Design the lifter arm for a small fighting robot. Each robot has two, 1,200 a year in all, and every gram counts.

Datum: the pivot, a 6-32 screw; x runs forward along the arm, y up. A crossbar is held by another 6-32 screw at (25.4, 1). A steel scoop lies on a flat face that starts at (91.5, 4.9) and falls forward at 41.5°. Its 6-32 screws enter square to that face, 10 and 35.4 mm along it. Sideways there is 6.3 mm between the pivot screw's head and the pivot block.

The robot's lid is 3.7 mm below the pivot. The arm swings from 2.5° to 115° above it and must never touch it. In a central ram the lowered arm takes 50 N rearwards and 17 N upwards at the scoop's edge, then 138 mm ahead of the pivot and 47 mm below it.

Polycarbonate suits a part that is hit: it bends and comes back, and one arm weighs about 7 g. I rout it from 6 mm sheet, which leaves 0.3 mm of side play, then drill and tap the edge in a jig.

At the crank a ram gives 50 × 44 − 17 × 53 = 1,300 N mm. A shank 6.35 mm deep has 40 mm³, so it sees 32 MPa, about half of yield. A 12 mm radius eases the inside of the bend.

Under the scoop, the 3.5 mm tapped holes leave only 2.5 mm of the thickness. At shank depth that section would reach about 68 MPa and yield. I deepen it to 9.5 mm, which brings it to 29 MPa.

The heel is a 3.5 mm radius about the pivot, so it clears the lid by 0.2 mm at every angle. A boss of 4.4 mm radius surrounds the crossbar's hole. Both holes are 3.6 mm, close on their screws.

The part in CadQuery (millimetres):

```python
"""Arm."""

import math
import cadquery as cq

NO6 = dict(d=3.5, pitch=0.794, core=2.7, clear=3.8)  # 6-32
ARM_T, ARM_DEPTH = 6, 6.35
ARM_NOSE_DEPTH = 9.5
ARM_BACK = 4.9  # the arm's upper edge above its pivot
ARM_KNEE, ARM_CRANK, ARM_NOSE = 91.5, 41.5, 44  # length to the crank, its angle, length beyond it
ARM_HEEL_R, ARM_HEEL_FLAT, ARM_HEEL_RUN = 3.5, 6, 12
ARM_BOSS_R, ARM_INNER_R, ARM_KNEE_R = 4.4, 2, 12
ARM_HOLE = 3.6  # close on the 6-32 screws of pivot and crossbar
BAR_AT = (25.4, 1)  # on the arm
SCOOP_SCREWS = (10, 35.4)  # from the crank
ARM_HIGH = 115


def sin(angle):
    return math.sin(math.radians(angle))


def cos(angle):
    return math.cos(math.radians(angle))


def tan(angle):
    return math.tan(math.radians(angle))


def on_nose(along, below=0):
    """A place on the arm beyond its crank."""
    return (ARM_KNEE + along * cos(ARM_CRANK) - below * sin(ARM_CRANK), ARM_BACK - along * sin(ARM_CRANK) - below * cos(ARM_CRANK))


NOSE_NORMAL = (sin(ARM_CRANK), cos(ARM_CRANK), 0)

belly = ARM_BACK - ARM_DEPTH
heel_end = (-ARM_HEEL_R * sin(ARM_HIGH), -ARM_HEEL_R * cos(ARM_HIGH))  # nearest the lid at the top of the lift
heel_mid = (-ARM_HEEL_R * sin(ARM_HIGH / 2), -ARM_HEEL_R * cos(ARM_HIGH / 2))
back_end = (heel_end[0] + (ARM_BACK - heel_end[1]) * tan(ARM_HIGH - 90), ARM_BACK)
inner_knee = (ARM_KNEE - (ARM_NOSE_DEPTH - ARM_DEPTH * cos(ARM_CRANK)) / sin(ARM_CRANK), belly)
boss_half = math.sqrt(ARM_BOSS_R**2 - (BAR_AT[1] - belly) ** 2)  # half the boss's width at the belly

arm = (
    cq.Workplane("XY")
    # The heel is round, so that it clears the lid through the whole lift
    .moveTo(*heel_end)
    .threePointArc(heel_mid, (0, -ARM_HEEL_R))
    .lineTo(ARM_HEEL_FLAT, -ARM_HEEL_R)
    .lineTo(ARM_HEEL_RUN, belly)
    # Boss around the crossbar's screw
    .lineTo(BAR_AT[0] - boss_half, belly)
    .threePointArc((BAR_AT[0], BAR_AT[1] - ARM_BOSS_R), (BAR_AT[0] + boss_half, belly))
    .lineTo(*inner_knee)
    .lineTo(*on_nose(ARM_NOSE - ARM_NOSE_DEPTH / 3, ARM_NOSE_DEPTH))
    .lineTo(*on_nose(ARM_NOSE))  # bevelled tip
    .lineTo(*on_nose(0))
    .lineTo(*back_end)
    .close()
    .extrude(ARM_T)
)
arm = (
    arm.edges("|Z")
    .filter(lambda e: abs(e.Center().y - belly) < 0.01 and e.Center().x < ARM_KNEE / 2)
    .fillet(ARM_INNER_R)
)
arm = arm.edges("|Z").edges(cq.selectors.NearestToPointSelector((*inner_knee, ARM_T / 2))).fillet(ARM_KNEE_R)
arm = arm.edges("|Z").edges(cq.selectors.NearestToPointSelector((*back_end, ARM_T / 2))).fillet(ARM_HEEL_R + 1)

arm = arm.cut(cq.Workplane("XY").pushPoints([(0, 0), BAR_AT]).circle(ARM_HOLE / 2).extrude(ARM_T))

# Tapped through the edge for the scoop
nose = cq.Plane(origin=(*on_nose(0), ARM_T / 2), xDir=(cos(ARM_CRANK), -sin(ARM_CRANK), 0), normal=NOSE_NORMAL)
arm = arm.cut(
    cq.Workplane(nose)
    .pushPoints([(along, 0) for along in SCOOP_SCREWS])
    .circle(NO6["d"] / 2)
    .extrude(-(ARM_NOSE_DEPTH + 0.5))
)

result = arm
```
